The rear end of a drone's frame needs a cover that also anchors the battery's catch. From the core plate's top face on the centre line, y aft and z up:

- Shell seams at z 44 and −4, flanks at x ±67, corners at (±67, 86) and (±57, 104).
- Core threads, M3, at (±44, 91).
- Roof screws, M3, from above at (±73, 59), through a deck whose underside is at z 40 and whose rear edge is at y 68.
- Arm hinge nuts, 7 across flats, end at (±77.8, 52), z 16, pointing inward and aft at 36° to the x axis. The cover comes down over them.
- The catch, 14 wide and 38 long, turns a quarter on an M3 screw at x 0, z 4 on the rear face, between upright and level. Its sprung ball, in the upper end, runs on an 11.5 radius and swings toward +x as the catch opens. The pack pushes its lower end aft with 80 N, 8.4 below the screw.
- A 12 mm snap-in switch at x 30, z 24.
- An aerial on each flank at y 78, with 2.2 mm tapping screws at z 21 and 28.

Outdoor use. Yearly need: 150.

The 80 N from the battery decides the inside; the rest is a 1.8 mm skin. I print it in PA12 and paint it, which lets bosses, stop and pockets come in one piece.

The catch's screw sits in a heat-set insert in a boss on the rear wall. A rib 13 mm deep and 3 mm thick runs from one core screw to the other and carries the pull to them. The catch's upper end bears on the wall 18 mm above its screw, so the screw pulls 80 x (18 + 8.4)/18 = 117 N. Beside the boss the rib bends with 58.7 x 38 = 2,230 N mm over 84.5 mm³: 26 MPa, without counting the wall.

A 5 mm square lug, 4 mm high, stops the catch at both ends of its quarter turn. Two 3.2 mm dimples, thickened behind, give the ball a click at each end.

Solid cheeks reach out to x 80 for the roof screws' inserts, with pockets open below for the hinge nuts. The switch has a 12.2 mm hole, and pads behind the flanks give the aerial screws their grip.

The model, in build123d:

```python
"""Rear band. Heights are the whole drone's: the core plate's top face, z 0 in the brief, is z 391 here."""

import math
from build123d import *

CLEAR = {2: 2.4, 2.5: 2.9, 3: 3.4, 4: 4.5}
INSERT_D, INSERT_L = 4, 4
PIVOT_Z = 407
FRONT_PIVOT, FRONT_SWEEP = (81, -55), -24
REAR_PIVOT, REAR_SWEEP = (93, 41), 54
WALL = 1.8
BODY_X = 67
NOSE_X = 50
NOSE_Y = -117
NOSE_CROWN = 4
FLANK_Y = -100
HIP_Y = 86
TAIL_X = 57
TAIL_Y = 104
BAND_Z0 = 387
BAND_Z1 = 435
SPONSON_X = 80
SPONSON_Y = (-77, 62)
SPONSON_RAKE = 7.5
SHELL_SCREWS = [(s * 73, y) for y in (-75.5, 59) for s in (1, -1)]
REAR_BAND_SCREWS = [(44, 91), (-44, 91)]
TAB_T = 3
AERIAL_Y = 78
AERIAL_SCREW_Z = (412, 419)
CATCH_Z = 395
CATCH_W = 14
CATCH_TURN, CATCH_LUG = 90, (5, 4)  # a quarter turn; size and height of its stop
DETENT_R, DETENT_D = 11.5, 3.2  # the ball clicks into a dimple at locked and at open
SWITCH_AT = (30, 415)
CORE_Z = 385
CORE_T = 6
CORE_TOP = CORE_Z + CORE_T
DECK_Z = 431
BRACKET_W = 32
PIVOT_NUT = (4, 7, 4)  # high nut UNI 5587 M4: thread, flats and height
PIVOT_END = PIVOT_NUT[2] + 0.4  # the pin's threaded end
NUT_POCKET = (12, 7.1, 1.6)  # in the hinge's side, where it keeps the nut from turning: length, width and depth
CUT, KEEP = Mode.SUBTRACT, Mode.INTERSECT
AFT = (0, 1, 0)
LEFT = (-1, 0, 0)


def sin(degrees):
    return math.sin(math.radians(degrees))


def cos(degrees):
    return math.cos(math.radians(degrees))


def both_sides(half):
    """A closed outline from its half at positive first coordinates."""
    return half + [(-p[0], *p[1:]) for p in reversed(half)]


HINGES = [Pos(s * x, y, PIVOT_Z) * Rot(0, 0, 90 - s * (90 - sweep)) for (x, y), sweep in ((FRONT_PIVOT, FRONT_SWEEP), (REAR_PIVOT, REAR_SWEEP))
          for s in (1, -1)]
OPEN = (1, -1, -1, 1)  # the side of each hinge where its pin goes in; the nut lies on the other
CATCH = Location(Plane((0, TAIL_Y, CATCH_Z), LEFT, AFT))


def level(z=0):
    """Sketch in x, y; it grows toward +z."""
    return Plane.XY.offset(z)


def wall_y(y=0):
    """Sketch in x, z; it grows toward -y."""
    return Plane.XZ.offset(-y)


def wall_x(x=0):
    """Sketch in y, z; it grows toward +x."""
    return Plane.YZ.offset(x)


def outline(plane, corners):
    """A polygon; a corner's third number is its radius."""
    edges, ends = [], []
    for before, corner, after in zip(corners[-1:] + corners[:-1], corners, corners[1:] + corners[:1]):
        at = Vector(corner[:2])
        back, ahead = (Vector(before[:2]) - at).normalized(), (Vector(after[:2]) - at).normalized()
        radius, half = (corner[2] if len(corner) > 2 else 0), back.get_angle(ahead) / 2
        reach = radius * cos(half) / sin(half)
        ends.append((at + back * reach, at + ahead * reach))
        if radius:
            edges.append(Edge.make_three_point_arc(ends[-1][0], at + (back + ahead).normalized() * (radius / sin(half) - radius), ends[-1][1]))
    edges += [Edge.make_line(a[1], b[0]) for a, b in zip(ends, ends[1:] + ends[:1]) if (a[1] - b[0]).length > 1e-6]
    with BuildSketch(plane) as sketch:
        make_face(edges)
    return sketch.sketch


def panel(plane, a0, a1, b0, b1, radius=0):
    with BuildSketch(plane) as sketch, Locations(((a0 + a1) / 2, (b0 + b1) / 2)):
        if radius:
            RectangleRounded(abs(a1 - a0), abs(b1 - b0), radius)
        else:
            Rectangle(abs(a1 - a0), abs(b1 - b0))
    return sketch.sketch


def discs(plane, diameter, spots=((0, 0),), bore=0):
    with BuildSketch(plane) as sketch, Locations(*spots):
        Circle(diameter / 2)
        if bore:
            Circle(bore / 2, mode=CUT)
    return sketch.sketch


def slots(plane, length, width, spots=((0, 0),), turn=0):
    with BuildSketch(plane) as sketch, Locations(*spots):
        SlotOverall(length, width, rotation=turn)
    return sketch.sketch


def plan(z, inset=0, lean=0):
    """The body's outline at height z, with the nose drawn back by lean."""
    half = [(NOSE_X - 0.45 * inset, NOSE_Y + inset + lean), (BODY_X - inset, FLANK_Y + 0.4 * inset + lean), (BODY_X - inset, HIP_Y - 0.3 * inset),
            (TAIL_X - 0.6 * inset, TAIL_Y - inset)]
    corners = both_sides(half)
    with BuildSketch(level(z)) as sketch:
        with BuildLine():
            Polyline(*corners)
            ThreePointArc(corners[-1], (0, corners[0][1] - NOSE_CROWN), corners[0])
        make_face()
    return sketch.sketch


def band(y0, y1, cheek, tabs, tab_y, posts, arms):
    """A length of the red band, with a cheek beside each hinge and tabs that lie on the core."""
    with BuildPart() as strip:
        extrude(plan(BAND_Z0), BAND_Z1 - BAND_Z0)
        extrude(plan(BAND_Z0, WALL), BAND_Z1 - BAND_Z0, mode=CUT)
        for x, y in tabs:
            extrude(panel(level(CORE_TOP), x - 5, x + 5, y - math.copysign(5, y), tab_y), TAB_T)
        extrude(panel(level(BAND_Z0), -SPONSON_X, SPONSON_X, y0, y1), BAND_Z1 - BAND_Z0, mode=KEEP)
        for s in (1, -1):
            extrude(outline(level(BAND_Z0), [(s * x, y) for x, y in cheek]), DECK_Z - BAND_Z0)
        extrude(panel(level(DECK_Z), -SPONSON_X, SPONSON_X, SPONSON_Y[0] - SPONSON_RAKE + 1, SPONSON_Y[1] + SPONSON_RAKE - 1), 5, mode=CUT)  # the deck's seat
        extrude(discs(level(CORE_TOP), CLEAR[3], tabs), TAB_T, mode=CUT)
        extrude(discs(level(DECK_Z), INSERT_D, posts), -INSERT_L - 3, mode=CUT)
        for k in arms:  # room for the pivot nuts, open below
            half, reach = PIVOT_NUT[1] / 2 + 0.7, BRACKET_W / 2 - NUT_POCKET[2] + PIVOT_END + 0.5
            extrude(HINGES[k] * panel(level(half + 1), -half, half, 0, -OPEN[k] * reach), BAND_Z0 - PIVOT_Z - half - 1, mode=CUT)
    return strip.part


cheek = [(BODY_X - 0.5, SPONSON_Y[1] + SPONSON_RAKE - 0.3), (SPONSON_X, SPONSON_Y[1]), (SPONSON_X, 53.8), (75.6, 47.7), (BODY_X - 0.5, 52)]
dimples = [(-DETENT_R * sin(turn), DETENT_R * cos(turn)) for turn in (0, CATCH_TURN)]
with BuildPart() as strip:
    add(band(53, TAIL_Y + 1, cheek, REAR_BAND_SCREWS, TAIL_Y - 1, SHELL_SCREWS[2:], (2, 3)))
    extrude(panel(level(CORE_TOP), REAR_BAND_SCREWS[1][0], REAR_BAND_SCREWS[0][0], 90, TAIL_Y - 1), TAB_T)  # this rib leads the catch's pull to the screws
    extrude(discs(level(CORE_TOP), CLEAR[3], REAR_BAND_SCREWS), TAB_T, mode=CUT)
    extrude(panel(wall_y(TAIL_Y - 1), -6, 6, CORE_TOP, CATCH_Z + 5), 8)  # boss of the battery catch
    extrude(discs(wall_y(TAIL_Y), INSERT_D, [(0, CATCH_Z)]), 8, mode=CUT)
    extrude(CATCH * panel(level(), CATCH_W / 2, CATCH_W / 2 + CATCH_LUG[0], CATCH_W / 2, CATCH_W / 2 + CATCH_LUG[0]), CATCH_LUG[1])  # stops it both ways
    extrude(CATCH * discs(level(-1), 7, dimples), -2)
    extrude(CATCH * discs(level(), DETENT_D, dimples), -1, mode=CUT)
    extrude(discs(wall_y(TAIL_Y), 12.2, [SWITCH_AT]), 5, mode=CUT)
    for s in (1, -1):
        extrude(slots(wall_x(s * (BODY_X - 1)), 14, 7, [(AERIAL_Y, sum(AERIAL_SCREW_Z) / 2)], 90), -s * 5)
        extrude(discs(wall_x(s * BODY_X), 1.7, [(AERIAL_Y, z) for z in AERIAL_SCREW_Z]), -s * 6, mode=CUT)

result = strip.part
```
